Piston arms slide along both sides of a 16 mm valve shaft and are pressed toward it; this shoe surrounds the shaft and keeps them off. With heights counted outward from the axis of the 54 mm bore, it fits between a yoke, whose face is at 6.5 mm with a 19 mm collar to 8 mm, and, in the lower place only, a 25 mm shoulder of the shaft at 15.5 mm, which has a 2 mm root radius. The arms' flat tracks, 7 mm high, lie 10.9 mm from the shaft's axis on each side, and each can press with 1,750 N. The same part serves above and below the yoke, 12,000 a year, from −20 to +80 °C, and it must stand square in the bore by itself until the shaft is pushed through.

The arms bring flat tracks, so the shoe answers with flat faces, since a round one would carry 1,750 N on a line. The faces are 21.6 mm apart, 0.1 mm clear of each track, and flat over 22 mm. Beyond the middle 14 mm each face is only a rail, 2.6 mm thick, that overhangs the hub and gives, so the middle alone is counted: 1,750 / (14 × 7) = 18 MPa. The hole bears on the shaft over a length of 5.4 mm, at 1,750 / (16 × 5.4) = 20 MPa. Greased acetal can take both, as it yields at about 35 MPa even at 80 °C. At both ends a ramp 3 mm long drops 0.8 mm and leads an arm on.

Before the shaft is in, something else has to hold the shoe. Four legs at its corners reach to 0.2 mm from the bore's wall and keep it square, and they stand clear of the 25 mm shoulder. On the other side, a 19.6 mm recess locates it on the yoke's collar.

The hole is 16.2 mm, with a wide chamfer that clears the shaft's root radius. The shoe is injection-moulded and parted across the middle of its faces, so each half needs only 0.5° of draft and the faces stay nearly flat.

The part in build123d (millimetres):

```python
"""Shaft shoe. Acetal shoe round the shaft, whose two flat faces take the arms' side load. Four legs stand it square in the bore until the shaft is in."""

import math
from build123d import *

AXIS_Z = 35.5  # the bore's axis above the valve face
BORE_D = 54
UPPER_D = 16
NECK_Z = 20
YOKE_T = 13
COLLAR_D, COLLAR_H = 19, 1.5  # on both faces: they tie the forks together, and pilot the shoes
SHOE_L, SHOE_W, SHOE_WALL = 28, 21.6, 2.6
SHOE_PLAY, SHOE_DRAFT = 0.2, 0.5
SHOE_IN, SHOE_OUT = YOKE_T / 2 + SHOE_PLAY, AXIS_Z - NECK_Z - SHOE_PLAY
SHOE_PARTING = 11.5
SHOE_RAMP_L, SHOE_RAMP = 3, 0.8  # leads an arm on to its face
SHOE_RECESS_D = COLLAR_D + 0.6
SHOE_LEAD = 1.3  # clears the neck's radius
CORE_R = 0.6


def slope(angle):
    return math.tan(math.radians(angle))


def turned(points, axis=Axis.Z):
    """A solid of revolution from (radius, place along the axis); a third number rounds that corner."""
    flat = [p[:2] if axis == Axis.Z else p[1::-1] for p in points]
    with BuildPart() as solid:
        with BuildSketch(Plane.XZ if axis == Axis.Z else Plane.XY) as profile:
            Polygon(*flat, align=None)
            for corner, point in zip(flat, points):
                if len(point) > 2:
                    fillet(profile.vertices().sort_by_distance(corner)[0], point[2])
        revolve(axis=axis)
    return solid.part


end, face, bore = SHOE_L / 2, SHOE_W / 2, (UPPER_D + SHOE_PLAY) / 2
rail = [(end, face - SHOE_WALL), (end, face - SHOE_RAMP), (end - SHOE_RAMP_L, face)]
with BuildSketch(Plane.XY.offset(SHOE_PARTING)) as section:
    Circle(face)
    Rectangle(SHOE_L, SHOE_W - SHOE_WALL, mode=Mode.INTERSECT)
    for turn in (0, 180):
        Polygon(*rail, *[(-x, y) for x, y in reversed(rail)], align=None, rotation=turn)
    fillet(section.vertices().filter_by_position(Axis.X, -face, face), CORE_R)
with BuildPart() as shoe:
    extrude(section.sketch, amount=BORE_D / 2 - SHOE_PARTING, dir=(0, 0, 1), taper=SHOE_DRAFT)
    extrude(section.sketch, amount=SHOE_PARTING - SHOE_IN, dir=(0, 0, -1), taper=SHOE_DRAFT)
    with BuildSketch(Plane.XZ):  # between the legs
        leg = end - SHOE_WALL
        Polygon((leg, SHOE_OUT), (leg + BORE_D * slope(SHOE_DRAFT), SHOE_OUT + BORE_D), (-leg - BORE_D * slope(SHOE_DRAFT), SHOE_OUT + BORE_D), (-leg, SHOE_OUT), align=None)
    extrude(amount=SHOE_W, both=True, mode=Mode.SUBTRACT)
    Cylinder(BORE_D / 2 - SHOE_PLAY, 2 * SHOE_L, rotation=(0, 90, 0), mode=Mode.INTERSECT)
    recess, floor, mouth = SHOE_RECESS_D / 2, SHOE_IN + COLLAR_H, SHOE_OUT - SHOE_LEAD
    add(turned([(0, SHOE_IN), (recess + 0.1, SHOE_IN), (recess, floor), (bore + 0.4, floor), (bore + (SHOE_PARTING - floor) * slope(SHOE_DRAFT), floor + 0.4), (bore, SHOE_PARTING),
                (bore + (mouth - SHOE_PARTING) * slope(SHOE_DRAFT), mouth), (bore + SHOE_LEAD, SHOE_OUT), (0, SHOE_OUT)]), mode=Mode.SUBTRACT)

result = shoe.part
```
